A cleaning robot's camera looks out through its round bumper, of radius 176.5. Design the frame that fills the opening and holds camera and pane. Datum: the body's upright axis and the lens's height; y runs forward.

The bumper's opening is 64.4 wide and 39.4 high, centred on the lens. Below it, from z −22.4 to −20.6, the seat has a radius of 175.1, as it has at the upper corners from z 16.7 to 18.5; between these heights the bumper's face is sunk to 173.6. Dark windows on both sides end at x ±34.2. Above z 18.5 the seat steps back to 173.4, up to the bumper's top at z 27.

The camera's board has its front face at y 157 and two ST2.2 screws at x ±9.5. Its barrel, 10.6 across, ends at y 166. The pane is flat, 60.8 × 35.8 × 1.2. Keep the view free for 60° to each side and 45° up and down.

The robot, 4 kg, meets furniture at 0.3 m/s; the bumper gives 4 mm. Yearly need: 300,000.

The hard part is a flat pane in a curved front. The frame's face has a radius of 177.4, which is 0.9 outside the bumper, so the frame meets a wall before the pane does. The pane's seat lies at y 172.6 and its outside at 173.8. At the pane's side edges the curved frame still reaches about 174.7, so no corner stands out.

Behind the pane a funnel narrows from 59 × 34 to 40 × 19 mm over 7.6 mm and hides the bumper's inside. From the lens, the frame's edge lies at about 74° to the side and 58° up, outside the view asked for.

Two 5 mm bosses run back to y 157 and take the camera's screws, and a 10.8 hole centres its barrel. Seat, funnel, bosses and holes all lie along the line of sight, so an ABS moulding opens in that direction without slides.

The model, in FreeCAD:

```python
"""Camera bezel. Here the front is toward -y, and z starts at the floor, so the lens lies at z = 50."""

import math

import FreeCAD as App
import Part
from FreeCAD import Vector

DRAFT = 0.6
SIDES = (1, -1)  # left, right
SMALL_PILOT = 1.7
SMALL_BOSS = 5
BUMPER_TOP = 77
WINDOW_R = 175.1
WINDOW_TOP = 68.5
BEZEL_HALF, LENS_Z, CAMERA_Y, CAMERA_SCREW = 34, 50, -157, 9.5


def frame(half, z0, z1, r, level):
    """A rounded rectangle, upright at y = -level."""
    def at(x, z):
        return Vector(x, -level, z)

    k = r * (1 - math.sqrt(0.5))
    edges = [
        Part.LineSegment(at(-half + r, z0), at(half - r, z0)),
        Part.Arc(at(half - r, z0), at(half - k, z0 + k), at(half, z0 + r)),
        Part.LineSegment(at(half, z0 + r), at(half, z1 - r)),
        Part.Arc(at(half, z1 - r), at(half - k, z1 - k), at(half - r, z1)),
        Part.LineSegment(at(half - r, z1), at(-half + r, z1)),
        Part.Arc(at(-half + r, z1), at(-half + k, z1 - k), at(-half, z1 - r)),
        Part.LineSegment(at(-half, z1 - r), at(-half, z0 + r)),
        Part.Arc(at(-half, z0 + r), at(-half + k, z0 + k), at(-half + r, z0)),
    ]
    return Part.Wire([e.toShape() for e in edges])


def lofted(*wires):
    """Straight blends through the wires."""
    return Part.makeLoft(list(wires), True, True)


def prism(half, z0, z1, r, a, b):
    """The frame carried from level a to level b, narrowing on the way."""
    d = abs(b - a) * math.tan(math.radians(DRAFT))
    return lofted(frame(half, z0, z1, r, a), frame(half - d, z0 + d, z1 - d, r - d, b))


def rod(d, a, b, x=0):
    """A round bar along y at lens height, between levels a and b."""
    return Part.makeCylinder(d / 2, abs(b - a), Vector(x, -max(a, b), LENS_Z), Vector(0, 1, 0))


def turned(*profile):
    """A profile (r, z) revolved about an upright axis; its seam lies at the rear."""
    points = [Vector(0, r, z) for r, z in profile]
    face = Part.Face(Part.makePolygon(points + points[:1]))
    return face.revolve(Vector(0, 0, 0), Vector(0, 0, 1), 360)


front = 177.4
bosses = [s * CAMERA_SCREW for s in SIDES]

bezel = turned((WINDOW_R + 0.05, 28), (front, 28), (front, 76.4), (front - 0.8, BUMPER_TOP + 0.2), (173.45, BUMPER_TOP + 0.2), (173.45, WINDOW_TOP + 0.1), (WINDOW_R + 0.05, WINDOW_TOP + 0.1))
bezel = bezel.common(prism(BEZEL_HALF, 28, BUMPER_TOP + 0.2, 1.5, 169, 180))

body = prism(32.1, 30.4, 69.6, 2, 178, 171.2)
body = body.common(Part.makeCylinder(front - 0.5, 60, Vector(0, 0, 20)))
bezel = bezel.fuse(body)
bezel = bezel.fuse(lofted(frame(31.9, 30.6, 69.4, 2, 171.2), frame(21.4, 39.6, 61.4, 2, 163.5)))

bezel = bezel.cut(prism(30.6, 31.9, 68.1, 2.5, 179, 172.6))
bezel = bezel.cut(lofted(frame(29.6, 32.9, 67.1, 2, 172.6), frame(20, 41, 60, 1.5, 165)))

bezel = bezel.fuse(rod(15, 165, 165.5))
boss_length = 163.5 + CAMERA_Y
boss_tip = SMALL_BOSS / 2 - boss_length * math.tan(math.radians(DRAFT))
for x in bosses:
    bezel = bezel.fuse(Part.makeCone(SMALL_BOSS / 2, boss_tip, boss_length, Vector(x, -163.5, LENS_Z), Vector(0, 1, 0)))
bezel = bezel.removeSplitter()

bezel = bezel.cut(rod(10.8, 160, 166))
for x in bosses:
    bezel = bezel.cut(rod(SMALL_PILOT, -CAMERA_Y, 163.5, x))

result = bezel
Part.show(result)
```
